A drone's camera head tilts between two brackets under the nose. This is the left one, and it also has to hold the servo's shaft still: the servo rides in the head and turns itself round that shaft with up to 15 mN m.

Datum: tilt axis, head's middle; x to the left, y aft, z up, in mm. The head has a 7.0 trunnion out to x 16.2, bored 4.9, and a collar whose face is at x 13.2. Inside, the shaft is 2.6 thick, ends at x 12.2, and has a flat 0.9 from its axis beyond x 8.6. The hull's face is at y 13.7, with a pilot for one 1.4 screw (head 2.7) at x 19.5, z 3.9, and a slot over x 17.9 to 21.1, z 7.9 to 9.2. The screw must be reached from the front. A round cover, 13.6 x 1.1, closes the outer side. 100,000 a year.

The bracket is a hollow drum with an arm back to the hull, moulded in ABS with walls of 1.1 to 1.4 mm, and of 0.9 mm round the cover and round the servo's shaft.

On the drum's inner side a ring with a 7.2 mm bore carries the trunnion. It ends at x 13.4, 0.2 mm from the collar. Through its middle a 4.6 mm post reaches into the trunnion to x 9 and takes the servo's shaft in a hole with a matching flat. The hole is 2.58 mm, with its flat 0.89 mm from the axis: 0.01 mm smaller than the shaft all round, for a light press. If it were 0.02 mm larger than the shaft all round, the head could rock by up to 2.5° either way. Moulding can miss so fine a press by as much again, so a separate pin forms the hole in the mould, and is fitted to the servo's shafts at the first trial. At 15 mN m the post sees about 1 MPa in torsion. Behind the shaft it is hollowed, so that it doesn't sink as it cools.

One screw alone would let the bracket turn, so a tongue of 3 x 1.1 mm enters the hull's slot above it. The screw goes in through an oval mouth in the drum's front and a 2.9 mm bore, and seats on the arm's rear wall.

The drum is 15.6 mm across, open outward, with a 1.1 mm deep recess that takes the cover flush.

The model, in CadQuery:

```python
"""Left cheek."""

import math
import cadquery as cq

DRAFT = 1.0
CLEAR_D = 1.7
EAR = (14, 22.6, -54.3, -47, 14.6)  # the hull's lug behind the bracket: x, x, y, y, underside. This and TILT_AT are measured from the drone's origin
TILT_AT = (0, -68, 12.9)
COLLAR_D, COLLAR_X, TRUNNION_D, TRUNNION_BORE = 10.4, 13.2, 7, 4.9
CHEEK_D, CHEEK_IN, CHEEK_OUT, CHEEK_WALL, CHEEK_CAP_D = 15.6, 16.4, 22.4, 1.1, 13.8
CHEEK_END = EAR[2] - TILT_AT[1]
CHEEK_ARM = [(0, -2.8), (11.4, -2.8), (CHEEK_END, 1), (CHEEK_END, 9.8), (8, 9.8), (0, 6.4)]  # y, z
CHEEK_SCREW, CHEEK_HOLE, CHEEK_OVAL = (19.5, 3.9), 2.9, (1.9, 6.3)  # x, z; the z between which its mouth is drawn out
CHEEK_TONGUE = (18, 21, 8, 9.1)  # x, x, z, z
SERVO = (-6, 8, -3.1, 10.4, 3.1)  # x, x, y, y, half its height
SPLINE_D, SPLINE_FLAT, SPLINE_END = 2.6, 0.9, 12.2
SPLINE_PRESS = 0.01  # the hole is smaller than the shaft by this much all round


def post(x0, x1, d, draft=0.0):
    """A pin or hole of diameter d at x0, which narrows toward x1 by the draft."""
    foot, way, tall = cq.Vector(x0, 0, 0), cq.Vector(x1 - x0, 0, 0), abs(x1 - x0)
    if not draft:
        return cq.Solid.makeCylinder(d / 2, tall, foot, way)
    return cq.Solid.makeCone(d / 2, d / 2 - tall * math.tan(math.radians(draft)), tall, foot, way)


def cheek_hole():
    """The way to the screw: an oval mouth in the drum's front, a bore for the head, and the hole for the shank."""
    x, z = CHEEK_SCREW
    low, high = CHEEK_OVAL
    mouth = (
        cq.Workplane("XZ", origin=(x, 0, (low + high) / 2))
        .rect(CHEEK_HOLE + 0.1, high - low)
        .extrude(24)
        .edges("|Y")
        .fillet(CHEEK_HOLE / 2)
    )
    bore = cq.Workplane("XZ", origin=(x, -1, z)).circle(CHEEK_HOLE / 2).extrude(-(CHEEK_END - CHEEK_WALL + 1))
    shank = cq.Workplane("XZ", origin=(x, 0, z)).circle(CLEAR_D / 2).extrude(-(CHEEK_END + 0.2))
    return mouth.union(bore).union(shank)


def spline(x0, x1, grow=0.0):
    """The servo's output shaft, with its flat."""
    flat = cq.Workplane("XY", origin=(SERVO[1] + 0.6, -5, SPLINE_FLAT + grow)).box(12, 10, 5, centered=False)
    return cq.Workplane("YZ", origin=(x0, 0, 0)).circle(SPLINE_D / 2 + grow).extrude(x1 - x0).cut(flat)


inner, outer = CHEEK_IN, CHEEK_OUT
x0, x1, z0, z1 = CHEEK_TONGUE

arm = (
    cq.Sketch()
    .polygon([*CHEEK_ARM, CHEEK_ARM[0]])
    .vertices("<Y and (not <X)")
    .fillet(1.5)
    .reset()
    .vertices(">Y and (not >X)")
    .fillet(3)
    .reset()
)

# the hollow has its own size 3.1 above the inner face
hollow_wall = CHEEK_WALL - 3.1 * math.tan(math.radians(DRAFT))
hollow = (
    cq.Workplane("YZ", origin=(inner, 0, 0))
    .placeSketch(arm.copy().wires().offset(-hollow_wall, mode="i").reset())
    .extrude(outer - 1.5 - inner, taper=DRAFT)
)

drum = (
    cq.Workplane("YZ", origin=(inner, 0, 0))
    .circle(CHEEK_D / 2)
    .extrude(outer - inner)
    .edges("%CIRCLE")
    .chamfer(0.3)
)

tongue = cq.Workplane("XY", origin=(x0, CHEEK_END - 0.5, z0)).box(x1 - x0, 1.7, z1 - z0, centered=False)

cheek = (
    cq.Workplane("YZ", origin=(inner + 0.3, 0, 0))
    .placeSketch(arm)
    .extrude(outer - inner - 0.6)
    .cut(hollow)
    .union(drum)
    .union(post(inner, COLLAR_X + 0.2, COLLAR_D - 0.4, DRAFT))
    .union(tongue)
    .cut(post(outer, inner + CHEEK_WALL, CHEEK_D - 2 * CHEEK_WALL - 0.4, DRAFT))
    .cut(post(outer, outer - CHEEK_WALL, CHEEK_CAP_D))
    .cut(post(COLLAR_X, inner, TRUNNION_D + 0.2))
    .cut(cheek_hole())
)

# the post that grips the servo's shaft
cheek = (
    cheek.union(post(inner, SERVO[1] + 1, TRUNNION_BORE - 0.3, 0.6))
    .cut(spline(SERVO[1] + 0.8, SPLINE_END + 0.2, -SPLINE_PRESS))
    .cut(post(inner + 2, SPLINE_END + 1.3, 2.5, DRAFT))
)

result = cheek
```
